- Inner end of a drone's folding arm: it swings on a pin, and locks rigid when a hand collar is run home.
- Datum: x outward along the arm's axis, from the station of the upright pin. The pin stands 16.5 mm to the +y side.
- Fixed root: a fork 20 mm high round the pin, and a half cone on the −y side, 3.5° per side, 46 mm across at its end, x = 36.
- The pin turns in a bush 10.5 mm across. A rubber washer needs 1.2 mm above and below the eye.
- Collar: internal cone to match the root's, thread M45 × 3, 24 mm of travel; an O-ring 40 × 3 must brake it.
- Arm tube, 37 mm bore, starts at x = 80. It is drilled for M4 screws above and below at x = 100.5; their heads stop the opened collar.
- Two 4.5 mm leads and one of 3.5 mm pass through, as far as x = 30 in a rubber sleeve 14 mm across.
- Load: 165 N upward at x = 563. Wet, outdoors.
- 240 a year.

The lock must take 93 N m without play, so the knuckle supplies the missing half of the root's cone on the +y side. The collar then squeezes both halves as one.

Almost everything is round about the arm's axis, so it is turned from 6061-T6 bar. Milling then halves the cone and cuts the eye. Hard anodising protects cone and thread.

The eye has a radius of 8.5 mm and a height of 17.6 mm, which leaves 1.2 mm for each washer in the 20 mm fork. Behind the cone come a 4 mm groove for the O-ring and the M45 × 3 thread, which ends at x = 80.

A 36.7 mm spigot, 40 mm long, goes into the tube with room for adhesive, and M4 threads at x = 100.5 back up the bond. There, 165 N × 462 mm / 2,711 mm³ = 28 MPa, even without the tube's help. The bore is 28 mm in the spigot and narrows to 15 mm for the leads.

The part in build123d (millimetres):

```python
"""Knuckle."""

from math import radians, tan
from build123d import *

EDGE = 0.5  # lead-in chamfers
BAY = 50
PIN_OFFSET = 16.5
EYE_R = BAY / 2 - PIN_OFFSET
EYE_HEIGHT = 17.6
HINGE_BUSH_D = 10.5
KNUCKLE_FACE, CONE_START, CONE_END, CONE_TIP, CONE_ANGLE = 10, 12, 36, 46, 3.5
COLLAR_THREAD = 45
THREAD_START, THREAD_RELIEF, RELIEF_D = 48, 5, 40.5
DRAG_START = 37.5
DRAG_GROOVE = 4
TUBE_START = 80
SPIGOT_D = 36.7
SPIGOT_LENGTH = 40
TUBE_SCREW = 20.5  # from the arm tube's inner end; the screws' heads stop the opened collar
KNUCKLE_WAY, KNUCKLE_BORE, KNUCKLE_FLOOR = 15, 28, 48
ALONG_X = Plane((0, 0, 0), x_dir=(0, 1, 0), z_dir=(0, 0, -1))
SIDES = (1, -1)


def broken(points):
    """Radius and height of a half section that is given as (diameter, height) or (diameter, height, chamfer)."""
    corners, out = [Vector(p[0] / 2, p[1]) for p in points], []
    for k, point in enumerate(points):
        here, others = corners[k], (corners[k - 1], corners[(k + 1) % len(points)])
        out += [here + (other - here).normalized() * point[2] for other in others] if len(point) == 3 else [here]
    return [(p.X, p.Y) for p in out]


def half_section(points, plane=Plane.XZ):
    with BuildSketch(plane) as section:
        Polygon(*broken(points), align=None)
    return section.sketch


def cross_hole(at, along, d, length=100):
    with Locations(Plane(at, z_dir=along)):
        Cylinder(d / 2, length, mode=Mode.SUBTRACT)


def cone_d(station):
    return CONE_TIP + 2 * (CONE_END - station) * tan(radians(CONE_ANGLE))


KNUCKLE = [(KNUCKLE_WAY, -EYE_R), (BAY, -EYE_R), (BAY, CONE_START), (cone_d(CONE_START), CONE_START), (cone_d(DRAG_START), DRAG_START),
           (RELIEF_D, DRAG_START), (RELIEF_D, DRAG_START + DRAG_GROOVE), (COLLAR_THREAD, DRAG_START + DRAG_GROOVE),
           (COLLAR_THREAD, THREAD_START - THREAD_RELIEF), (RELIEF_D, THREAD_START - THREAD_RELIEF), (RELIEF_D, THREAD_START), (COLLAR_THREAD, THREAD_START),
           (COLLAR_THREAD, TUBE_START, 2), (SPIGOT_D, TUBE_START), (SPIGOT_D, TUBE_START + SPIGOT_LENGTH, 1),
           (KNUCKLE_BORE, TUBE_START + SPIGOT_LENGTH, EDGE), (KNUCKLE_BORE, KNUCKLE_FLOOR), (KNUCKLE_WAY, KNUCKLE_FLOOR)]

with BuildPart() as knuckle:
    revolve(half_section(KNUCKLE, ALONG_X), Axis.X)
    with BuildSketch():
        with Locations((CONE_END + EDGE, 0)):
            Rectangle(BAY, BAY, align=Align.MAX)
        with Locations((KNUCKLE_FACE, 0)):
            Rectangle(BAY, BAY, align=(Align.MAX, Align.MIN))
        with Locations((0, PIN_OFFSET)):
            Circle(EYE_R, mode=Mode.SUBTRACT)
            with Locations((0, -EYE_R)):
                Rectangle(KNUCKLE_FACE, BAY, align=Align.MIN, mode=Mode.SUBTRACT)
    extrude(amount=BAY, both=True, mode=Mode.SUBTRACT)
    with Locations(*[(KNUCKLE_FACE, 0, side * (EYE_HEIGHT + BAY) / 2) for side in SIDES]):
        Box(BAY, 2 * BAY, BAY, align=(Align.MAX, Align.CENTER, Align.CENTER), mode=Mode.SUBTRACT)
    cross_hole((0, PIN_OFFSET, 0), (0, 0, 1), HINGE_BUSH_D)
    cross_hole((TUBE_START + TUBE_SCREW, 0, 0), (0, 0, 1), 4)

result = knuckle.part
```
